- Removable cover on the lower right side of a machine's control tower. Fuses, relays and terminals for 220 V are behind it, so it may open only with a tool.
- The opening in the tube frame is 600 mm wide and 708 mm high.
- In each corner a steel tab of 30 x 30 mm fills the angle. It has an M4 thread 15 mm from both edges of the opening, and its front face lies 1.5 mm behind the frame's outer face.
- The tabs are welded in by hand, so their threads are not exactly in place.
- The cover should lie flush with the frame and not drum or bulge when someone leans on it.
- No cable, switch or air passes through. Indoor air.
- The cover is metal and must be earthed. The frame and its tabs are earthed; the cover has no earth strap, only its four M4 x 8 pan head screws with captive toothed lock washers, 8 mm across.
- One per machine: 30 a year.

A flat sheet of 600 x 700 mm would drum, so this one is a shallow tray. DC01 folds without cracking, and laser cutting and bending need no special tool for 30 a year.

- **Sheet:** 1.5 mm thick, so on its tabs it lies flush with the frame.
- **Outline:** 598 x 706 mm, which leaves a 1 mm gap all round for the coat and the frame's tolerance.
- **Edges:** folded back by 14 mm on all four sides. They stiffen the panel and turn most of its cut rim away from the hands that lift it off.
- **Corners:** the folds stop 34 mm short of each corner, because they would hit the tabs. The flat ears that remain lie on the tabs, with 5 mm between tab and fold.
- **Holes:** 5.5 mm for M4 screws. The 0.75 mm of play all round takes up the scatter of the welded tabs.

The panel is powder-coated. The coat insulates, so the toothed washers must bite through it to earth the panel through screws and tabs; plain screws won't do. The tabs' threads are kept free of coat, and the fitted panel is tested for continuity to the earth terminal before the machine is switched on.

The part in CadQuery (millimetres):

```python
"""Right panel, about the middle of its opening: x runs along the width, y up, and z out of the machine from the outer face."""

import cadquery as cq

UP = (0, 0, 1)
SIDES = (-1, 1)
DEPTH = 680
TUBE = 40
SHEET = 1.5
BASE_Z = 90
WAIST_Z = 878
SILL_Z = BASE_Z + TUBE
SIDE_W = DEPTH - 2 * TUBE
LOWER_H = WAIST_Z - TUBE - SILL_Z
TAB_HOLE = 15
SEAM, PANEL_LIP, PANEL_EAR = 1, 14, 34
PANEL_HOLE = 5.5  # takes up the scatter of the welded tabs


def corners(across, along):
    return [(i * across / 2, j * along / 2) for i in SIDES for j in SIDES]


def flange(edge, out, length, lip, t):
    """A lip folded toward -z, inner radius t, on a sheet that lies under z = 0; edge is the middle of its outer corner."""
    normal = cq.Vector(out).cross(cq.Vector(UP))
    return (
        cq.Workplane(cq.Plane(origin=edge, xDir=out, normal=normal))
        .moveTo(-2.5 * t, 0)
        .lineTo(-2 * t, 0)
        .tangentArcPoint((0, -2 * t), relative=False)
        .lineTo(0, -lip)
        .lineTo(-t, -lip)
        .lineTo(-t, -2 * t)
        .tangentArcPoint((-2 * t, -t), relative=False)
        .lineTo(-2.5 * t, -t)
        .close()
        .extrude(length / 2, both=True)
    )


def tray(w, h, t, lip, ear):
    """A sheet with its face on z = 0 and its edges folded back; flat ears stay at the corners for screws."""
    relief = 2.5 * t
    body = (
        cq.Workplane("XY")
        .rect(w - 2 * relief, h - 2 * relief)
        .extrude(-t)
    )
    ears = (
        cq.Workplane("XY")
        .pushPoints(corners(w - ear + t, h - ear + t))
        .rect(ear - t, ear - t)
        .extrude(-t)
    )
    body = body.union(ears)
    for side in SIDES:
        body = body.union(flange((0, side * h / 2, 0), (0, side, 0), w - 2 * ear, lip, t))
        body = body.union(flange((side * w / 2, 0, 0), (side, 0, 0), h - 2 * ear, lip, t))
    return body


def panel_holes(w, h):
    return corners(w - 2 * TAB_HOLE, h - 2 * TAB_HOLE)


def panel(w, h, t):
    return (
        tray(w - 2 * SEAM, h - 2 * SEAM, t, PANEL_LIP, PANEL_EAR)
        .pushPoints(panel_holes(w, h))
        .hole(PANEL_HOLE)
    )


result = panel(SIDE_W, LOWER_H, SHEET)
```
